The drone's tail pulls off for transport. Design the body's side of that joint, on the end of the foam fuselage. The joint plane is y 885; x is from the centreline, z from the thrust line.

Outside, it runs flush from the body (half width 57.3, z -36 to 64 at y 877) to the tail (56.5, -35 to 63.5 at y 885). Two tubes of 7.9 mm slide in at x ±18, z 21, inside glued sleeves of 10 mm outside and 8 inside. They carry the bending.

A connector sits at x 0, z 0: body 30 x 9, ears 40 apart, flange seat 4.5 behind the joint, 2.2 mm screws. A steel hook, 2 thick and 6 deep, slides 2 mm along x at x 48, z 15, with its button out on the left. It has a 4 x 6.5 mm spring and a screwed keeper plate. The tail, under 0.6 kg, pulls 18 N at 3 g. The tail's leads end at the connector. 1,000 a year.

Everything at this joint must line up: tubes, connector and hook. One injection moulding holds all of them in place, and glass-filled nylon is stiff enough for thin walls.

The ring is a shallow cup, 8 mm long, with a 1.6 mm web at the joint and a rim that glues over the foam, 1.3 mm thick at its open edge and about 1.5 at the web. In the web the tube holes are 8.2 mm. Behind it they open to 10.2 mm, so each sleeve stops against the web and the sliding tube passes through. The bores alone don't set the sleeves' pitch closely enough: it can be 0.2 mm off, and the sliding tubes allow only 0.1. So a gauge with two 7.98 mm rods, 36 mm apart, must stand in the sleeves while the glue sets. It holds their pitch within 0.02 mm, which leaves 0.08 for the pitch of the tail's tubes.

The connector lies in a pocket 4.5 mm deep. Its two screw posts reach 10 mm behind the joint, past the ring's open edge, to give the threads enough depth.

The hook's slot, 2.3 mm wide, and the spring's pocket are open toward the body. The mould's core forms them without a slide, and the keeper closes them on two bosses.

Two windows of 46 x 18 mm save weight.

CAD program (CadQuery, mm):

```python
"""Body ring."""

import math
import cadquery as cq

DRAFT = 2
FINE_DRAFT = 1
BOND = 0.2
SEAM = 0.3  # play of the connector's body in its opening, besides PLUG_FLOAT
RING_Y, BODY_RING_W = 885, 8  # the tail's joint
RING_ROW = (RING_Y, 56.5, -35, 63.5, 15, 2.8, 2.8)
BODY_ROW = (RING_Y - BODY_RING_W, 57.3, -36, 64, 15, 2.8, 2.8)
RIB_W = 12.5
RIB_WEB, RIB_RIM = 1.6, 1.2
TUBE_WALL = 1
STIFFENER = (18, 21)
STIFFENER_D = 8
RING_LATCH, RING_PLUG_Z = (48.3, 15), 0  # x and z
RING_WINDOW, RING_WINDOW_ZS = (46, 18), (-18, 44)

HOOK_T = 2
HOOK_W = 6
HOOK_NOSE = 3
HOOK_BUTTON = 15
HOOK_TRAVEL = 2
KEEPER_X = -RIB_WEB - HOOK_W - 0.3
KEEPER_SCREWS = [(-4.4, 1), (4.4, 1)]
HOOK_SPRING_D, HOOK_SPRING_FITTED = 4, 6.5  # 4.6 N on the button at rest, 8 N as the barb lets go
BOSS_D = 4.6
PILOT_D = 1.75
PLUG = (30, 9)
PLUG_PITCH = 40
PLUG_SEAT = 4.5
PLUG_POCKET, PLUG_BOSS_L = (49, 12), 10  # it is screwed in from the joint's face
PLUG_FLOAT = 0.6


def tan(degrees):
    return math.tan(math.radians(degrees))


def centred(size, u=0, v=0):
    return u - size[0] / 2, u + size[0] / 2, v - size[1] / 2, v + size[1] / 2


def wedge(plane, bounds, wide, narrow, draft=FINE_DRAFT, r=0):
    """A rectangle drawn out with draft from one height over the plane to another. It has its size at the narrow end."""
    u0, u1, v0, v1 = bounds
    sections = []
    for level in (wide, narrow):
        grown = abs(level - narrow) * tan(draft)
        section = cq.Sketch().rect(u1 - u0 + 2 * grown, v1 - v0 + 2 * grown)
        if r:
            section = section.vertices().fillet(r + grown).reset()
        sections.append(section.moved(cq.Location(((u0 + u1) / 2, (v0 + v1) / 2, level))))
    return cq.Workplane(plane).placeSketch(*sections).loft(ruled=True)


def pins(plane, points, d, wide, narrow, draft=FINE_DRAFT, true=None):
    """Round wedges. They have their size at the narrow end, or at "true"."""
    true, sense = narrow if true is None else true, math.copysign(1, narrow - wide)
    radii = [d / 2 + (true - level) * sense * tan(draft) for level in (wide, narrow)]
    cone = cq.Solid.makeCone(*radii, abs(narrow - wide), cq.Vector(0, 0, wide), cq.Vector(0, 0, sense))
    return cq.Workplane(plane).pushPoints(points).eachpoint(lambda loc: cone.moved(loc), True)


def pilots(plane, points, start, end):
    return cq.Workplane(plane).workplane(offset=start).pushPoints(points).circle(PILOT_D / 2).extrude(end - start)


def body_section(row, wall=0, y=None):
    """A section of the body, less a wall. It leans away from both seams by the draft."""
    y, (half, bottom, top, mid, above, below) = row[0] if y is None else y, row[1:]
    fine = []
    for k in range(401):
        t = k * math.pi / 400
        reach, power = (top - wall - mid, above) if k <= 200 else (mid - bottom - wall, below)
        x = (half - wall) * abs(math.sin(t)) ** (2 / power) if 0 < k < 400 else 0
        z = mid + (reach - x * tan(FINE_DRAFT)) * math.copysign(abs(math.cos(t)) ** (2 / power), math.cos(t))
        fine.append(cq.Vector(x, y, z))
    run = [0]
    for a, b in zip(fine, fine[1:]):
        run.append(run[-1] + (b - a).Length)
    points = [fine[0]]
    for k in range(1, 14):
        s = run[-1] * k / 14
        i = max(j for j, length in enumerate(run) if length <= s)
        points.append(fine[i] + (fine[i + 1] - fine[i]) * ((s - run[i]) / (run[i + 1] - run[i])))
    points.append(fine[-1])
    ends = [cq.Vector(sense, 0, -tan(DRAFT)).normalized() * (run[-1] / 14) for sense in (1, -1)]
    left = cq.Edge.makeSpline(points, ends, parameters=list(range(15)), scale=False)
    return cq.Wire.assembleEdges([left, left.mirror("YZ")])


def loft_of(*sections):
    return cq.Workplane(obj=cq.Solid.makeLoft(list(sections), True))


# On the joint's face; z points into the ring
joint = cq.Plane((0, RING_Y, 0), (1, 0, 0), (0, -1, 0))
# On the joint's face at the latch: x reaches across the hook, y runs out along the button
latch = cq.Plane((RING_LATCH[0], RING_Y, RING_LATCH[1]), (0, 0, 1), (0, 1, 0))

root = RIB_WEB - 0.2
stiffeners = [(x, STIFFENER[1]) for x in (-STIFFENER[0], STIFFENER[0])]
web, bore = STIFFENER_D + 0.2, STIFFENER_D + 2 * TUBE_WALL + BOND
ends, floor = [(x, RING_PLUG_Z) for x in (-PLUG_PITCH / 2, PLUG_PITCH / 2)], PLUG_SEAT + RIB_RIM
way_y, foot = HOOK_T / 2 + 0.15, -HOOK_NOSE - HOOK_SPRING_FITTED

# the posts are longer than the rings are wide
posts = pins(joint, ends, BOSS_D, root, PLUG_BOSS_L)
skin = loft_of(body_section(BODY_ROW), body_section(RING_ROW)).union(posts)

pocket_boss = centred([size + 2 * RIB_RIM + 0.2 for size in PLUG_POCKET], 0, RING_PLUG_Z)
latch_boss = (-HOOK_SPRING_D / 2 - 1.4, HOOK_SPRING_D / 2 + 1.4, foot - 1.6, HOOK_BUTTON)
inside = (
    loft_of(
        body_section(BODY_ROW, RIB_RIM, BODY_ROW[0] - 1),
        body_section(RING_ROW, RIB_RIM + 0.15, RING_Y - RIB_WEB),
    )
    .cut(pins(joint, stiffeners, bore + 2 * RIB_RIM + 0.2, root, BODY_RING_W - 0.5))
    .cut(wedge(joint, pocket_boss, root, floor, r=3.5))
    .cut(posts)
    .cut(wedge(latch, latch_boss, -root, KEEPER_X, 0.6))
    .cut(pins(latch, KEEPER_SCREWS, BOSS_D, -root, KEEPER_X))
)

holes = [wedge(joint, centred(RING_WINDOW, 0, z), RIB_WEB + 1, -1, 0, r=6) for z in RING_WINDOW_ZS]
holes += [
    pins(joint, stiffeners, web, BODY_RING_W + 0.5, -1, 0.5, true=0),
    pins(joint, stiffeners, bore, BODY_RING_W + 0.5, RIB_WEB, 0.5),
    pilots(joint, ends, PLUG_SEAT - 0.5, PLUG_BOSS_L + 1),
    wedge(joint, centred([size + SEAM + 2 * PLUG_FLOAT for size in PLUG], 0, RING_PLUG_Z), floor + 1, PLUG_SEAT - 0.5, r=2),
    pilots(latch, KEEPER_SCREWS, KEEPER_X - 1, -RIB_WEB - 0.2),
    # the hook's way
    wedge(latch, (-way_y, way_y, -HOOK_NOSE, HOOK_BUTTON + 1), -RIB_W - 1, -RIB_WEB, 0.6),
    # the spring's pocket
    wedge(latch, (-HOOK_SPRING_D / 2 - 0.2, HOOK_SPRING_D / 2 + 0.2, foot, 0.5 - HOOK_NOSE), KEEPER_X - 1, -RIB_WEB, 0.6),
    wedge(latch, (-way_y + 0.02, way_y - 0.02, -HOOK_NOSE - HOOK_TRAVEL, 0), -RIB_WEB - 1, 1, 0),
]
recess = wedge(joint, centred(PLUG_POCKET, 0, RING_PLUG_Z), -1, PLUG_SEAT, r=2.2)

result = skin
for hollow in [inside, *holes, recess]:
    result = result.cut(hollow, clean=False)
```
